- Ties the front ends of two side sills on a small robot, and carries a light electronics case in front.
- The sills have level ledges; take their top as height zero. Their upright walls are 163.2 mm apart, inside to inside.
- Each ledge has a 5.5 mm hole, 70.8 mm from the robot's middle and 14 mm behind the plane of the case's back.
- The case is a 120 x 70 mm box with a 2 mm back wall. It has two 3.4 mm holes at ±40 mm, 17 mm above the ledges, and its screws go in from the front, inside the case.
- Load: a sideways knock on one sill, up to 75 N. The case weighs about 0.1 kg.
- Five a year, for indoor use.

One level face for the sills and one upright face for the case make this an angle. I take 25.4 x 25.4 x 3.2 mm stock in 6063-T6. A 75 N knock passes along it as 75 / 152 mm² = 0.5 MPa on average. The screws hold only the level leg, 6.5 mm behind the section's centroid and 7.5 mm below it, and the bending from this adds 0.8 MPa at that leg's free edge. That makes 1.3 MPa, where 6063-T6 yields at about 170, so any stock angle would be strong enough, and this one is tall enough for the case's holes.

It is sawn to 162 mm, which leaves 0.6 mm at each end between the sills' walls, so it drops in from above after the sills are set. Two 5.5 mm holes at ±70.8 mm, 14 mm from the heel, take M5 screws and leave their heads room beside the upright wall.

The case's holes, at ±40 mm and 17 mm up, are M3 threads in the wall itself. A short screw from inside the case then holds it with no loose nut behind. Through the 2 mm back, an M3 x 6 screw still fills the 3.2 mm wall.

The part in CadQuery (millimetres):

```python
"""Cross member.

The underside lies on z = 0, the sills' ledges; the case's back is y = 0, and +y points to the robot's rear.
The table holds all the robot's angles: sizes and comments on rails, posts, legs, floor and bracket belong to the others, but LEG_X also places this one's 5.5 mm holes.
"""

import cadquery as cq

ANGLE, WALL = 25.4, 3.2  # stock angle, 1 x 1 x 1/8 inch
GAUGE = ANGLE / 2  # hole line, from the heel
SHORT_RAIL, CAGE_L = 304.8, 457.2  # 12 and 18 inch
LONG_RAIL = 452  # its ends pass the nuts of the cross rails
BASE_Z = 310
SIDE_X = SHORT_RAIL / 2 + WALL
END_Y = CAGE_L / 2 + 2 * WALL
CORNER = SIDE_X - GAUGE  # corner screws, from the middle of a face
SIDE_GAUGE = 19  # side screws stand further in, so that the screws of a corner miss each other
SIDE_SCREW_Y = END_Y - SIDE_GAUGE
FLAT_GAUGE = 14  # hole line that leaves a nut room inside the angle
FLAT_Y = END_Y - WALL - FLAT_GAUGE
CLEAR = {2.2: 2.7, 2.9: 3.4, 3: 3.4, 4: 4.5, 5: 5.5, 6: 6.6}  # clearance holes
CLINCH_HOLE = 6.4
SPARE_HOLE, RAIL_HOLE = 5, 7
DECK_SCREW_X = 76
FLOOR_SCREW = (SHORT_RAIL / 2 - FLAT_GAUGE, 150)
LEG_X, LEG_Y = 88, 261
SILL_Z = 84.9
LEG_L = BASE_Z - WALL - SILL_Z
SILL_X = LEG_X - WALL
SILL_FLAT_X = SILL_X - FLAT_GAUGE
BEARER_X = LEG_X + WALL
JOINT_Y = LEG_Y - GAUGE
LEG_SPARE_DOWN = 11
CROSS_Y, CROSS_L = 215, 162
SHELF_SCREWS_Y = (-219, -145)
LIP_L, LIP_SCREW_X = 111, 20
WHEEL_D = 198
AXLE_Y, AXLE_Z = 56, WHEEL_D / 2
AXLE_HOLE = 12.1
AXLE_SPACER_D = 7.1
MOUNT_SCREW = 56
ITX_AT = (29, -205)
ITX_HOLES = [(-10.16, 163.65), (-33.02, 6.17), (-165.1, 163.65), (-165.1, 6.17)]  # Mini-ITX pattern
ITX_SCREWS = [(ITX_AT[0] + x, ITX_AT[1] + y) for x, y in ITX_HOLES]
BRACKET_AT = (-35, 194)
BRACKET_FEET = (18, 28)
MOUSE_BOLT_X, MOUSE_BOLT_Z = 40, SILL_Z + WALL + 17
BOTH = (-1, 1)


def sill_holes(side):
    flat = [(side * AXLE_Y, FLAT_GAUGE, AXLE_SPACER_D), (side * (CROSS_Y - FLAT_GAUGE), FLAT_GAUGE, CLEAR[5])]
    web = [(side * y, GAUGE, CLEAR[5]) for y in (-JOINT_Y, *SHELF_SCREWS_Y, JOINT_Y)]
    web += [(side * (AXLE_Y + s * MOUNT_SCREW), AXLE_Z - SILL_Z, CLEAR[4]) for s in BOTH] + [(side * AXLE_Y, AXLE_Z - SILL_Z, AXLE_HOLE)]
    return 2 * (LEG_Y - WALL), flat, web


def leg_holes(up):
    top = LEG_L / 2
    return LEG_L, [(up * (top - LEG_SPARE_DOWN), GAUGE, SPARE_HOLE)], [(up * (top + WALL - GAUGE), GAUGE, CLEAR[6]), (up * (GAUGE - top), GAUGE, CLEAR[5])]


def pair(along, gauge, d):
    return [(s * along, gauge, d) for s in BOTH]


HEAD_ROOM = [(-y, x + SHORT_RAIL / 2, RAIL_HOLE) for x, y in ITX_SCREWS[2:]]  # for two screw heads under the floor
BRACKET_HOLES = [(BRACKET_AT[0], BRACKET_AT[1] + y) for y in BRACKET_FEET]
BRACKET_SEAT = [(-x, END_Y - WALL - y, CLEAR[3]) for x, y in BRACKET_HOLES]  # spare in the rear rail
ANGLES = {
    "post": (SHORT_RAIL, pair(CORNER, GAUGE, CLEAR[5]), pair(CORNER, SIDE_GAUGE, CLEAR[5])),
    "upper cross rail": (SHORT_RAIL, pair(DECK_SCREW_X, FLAT_GAUGE, CLEAR[4]), pair(CORNER, GAUGE, CLINCH_HOLE) + [(0, GAUGE, RAIL_HOLE)]),
    "lower cross rail": (SHORT_RAIL, pair(BEARER_X - FLAT_GAUGE, FLAT_GAUGE, CLEAR[5]) + BRACKET_SEAT, pair(CORNER, GAUGE, CLINCH_HOLE)),
    "upper long rail": (LONG_RAIL, [], pair(SIDE_SCREW_Y, GAUGE - WALL, CLINCH_HOLE)),
    "lower long rail": (LONG_RAIL, pair(FLOOR_SCREW[1], FLAT_GAUGE, CLEAR[4]) + HEAD_ROOM, pair(SIDE_SCREW_Y, GAUGE - WALL, CLINCH_HOLE)),
    "bearer": (2 * LEG_Y, pair(FLAT_Y, FLAT_GAUGE, CLEAR[5]) + pair(JOINT_Y, FLAT_GAUGE, SPARE_HOLE), pair(JOINT_Y, GAUGE, CLEAR[6])),
    "left leg": leg_holes(1),
    "right leg": leg_holes(-1),
    "left sill": sill_holes(-1),
    "right sill": sill_holes(1),
    "cross member": (CROSS_L, pair(SILL_FLAT_X, FLAT_GAUGE, CLEAR[5]), pair(MOUSE_BOLT_X, MOUSE_BOLT_Z - SILL_Z - WALL, 3)),
    "battery lip": (LIP_L, pair(LIP_SCREW_X, FLAT_GAUGE, CLEAR[4]), []),
}
name = "cross member"

length, flat, web = ANGLES[name]
part = (
    cq.Workplane("YZ")
    .polyline([(0, 0), (ANGLE, 0), (ANGLE, WALL), (WALL, WALL), (WALL, ANGLE), (0, ANGLE)])
    .close()
    .extrude(length / 2, both=True)
)
for along, gauge, d in flat:
    part = part.cut(cq.Workplane("XY").moveTo(along, gauge).circle(d / 2).extrude(WALL))
for along, gauge, d in web:
    part = part.cut(cq.Workplane("XZ").moveTo(along, gauge).circle(d / 2).extrude(-WALL))

result = part
```
